This part insulates 68 turns of 0.9 mm enamelled wire, at up to 398 V, from the steel slot in which they lie, inside a closed motor; with 36 slots a motor, 720,000 are needed a year. Measured from the motor's axis, the slot begins under the tooth tips at a radius of 61 mm, where it is 5.6 mm wide with a 3 mm mouth, and widens by 5° a side to a round bottom of 3.85 mm radius centred at 73.2 mm; a U-shaped wedge closes it from inside, with legs that reach out to 65 mm. The core is 130 mm long, the coils are drawn in lengthwise and spread 6 mm beyond each end of it, varnish then soaks everything, and any area taken from the slot is lost to copper.

Insulation and copper compete for the same slot, so the wall is thin: 0.25 mm of polyester film. At the voltage's peak it sees 398 × √2 / 0.25 = 2,250 V/mm, low for this film. It takes about 36 × 0.25 = 9 mm² of the slot's 105 mm²; twice the thickness would take twice that.

The blank is a plain rectangle, about 36 x 149 mm, cut on a steel-rule die. Its two ends are folded back first, and it is then bent hot over a form. One round bend follows the slot's bottom, so no fold stands in the way of the wires.

Both legs run up to the 61 mm radius, where the tooth tips keep them from sliding out. The wedge's legs lap them there by about 3 mm, which leaves no gap between wire and steel. At 140 mm the liner stands 5 mm out of each end of the core. That keeps the wires off the core's edges and stops 1 mm short of where the coils spread.

With plain ends, only friction would hold the liner lengthwise while the coils are drawn in. They can drag such a liner along, and a slip of 5 mm leaves the wires against the core's bare edge at one end. So each end has a cuff: 4.5 mm of film folded back on the outside, which stops against the core's end face. That leaves 5 − 4.5 = 0.5 mm of play each way, so at least 4.5 mm of liner always stands out of the core. The cuffs lie beyond the slot and take no room from the copper.

The liner is pushed in lengthwise before the coils, with its U pinched, so that the leading cuff passes through the empty slot and springs open beyond the far end.

CAD program (FreeCAD, mm):

```python
"""Slot liner."""

from math import cos, pi, sin, tan
import FreeCAD as App
import Part
from FreeCAD import Vector

SLOTS = 36
SLOT_TOP = 61
SLOT_CENTRE = 73.2
SLOT_R = 3.85
LINER_T = 0.25
LINER_L = 140
CUFF_L = 4.5  # film folded back on the outside at each end, which stops against the core's end face


def slot(inset, top, z=-LINER_L / 2, length=LINER_L):
    """A stator slot on the x axis from the radius top outward, between parallel teeth."""
    r, lean = SLOT_R - inset, pi / SLOTS
    x, y = SLOT_CENTRE - r * sin(lean), r * cos(lean)
    half = y - (x - top) * tan(lean)
    sides = Part.makePolygon([
        Vector(x, y, z),
        Vector(top, half, z),
        Vector(top, -half, z),
        Vector(x, -y, z),
    ])
    arc = Part.Arc(Vector(x, -y, z), Vector(SLOT_CENTRE + r, 0, z), Vector(x, y, z))
    face = Part.Face(Part.Wire(sides.Edges + [arc.toShape()]))
    return face.extrude(Vector(0, 0, length))


liner = slot(0, SLOT_TOP)
for start in (-LINER_L / 2, LINER_L / 2 - CUFF_L):  # the cuffs
    liner = liner.fuse(slot(-LINER_T, SLOT_TOP, start, CUFF_L))
liner = liner.cut(slot(LINER_T, SLOT_TOP - 1)).removeSplitter()

result = liner
Part.show(result)
```
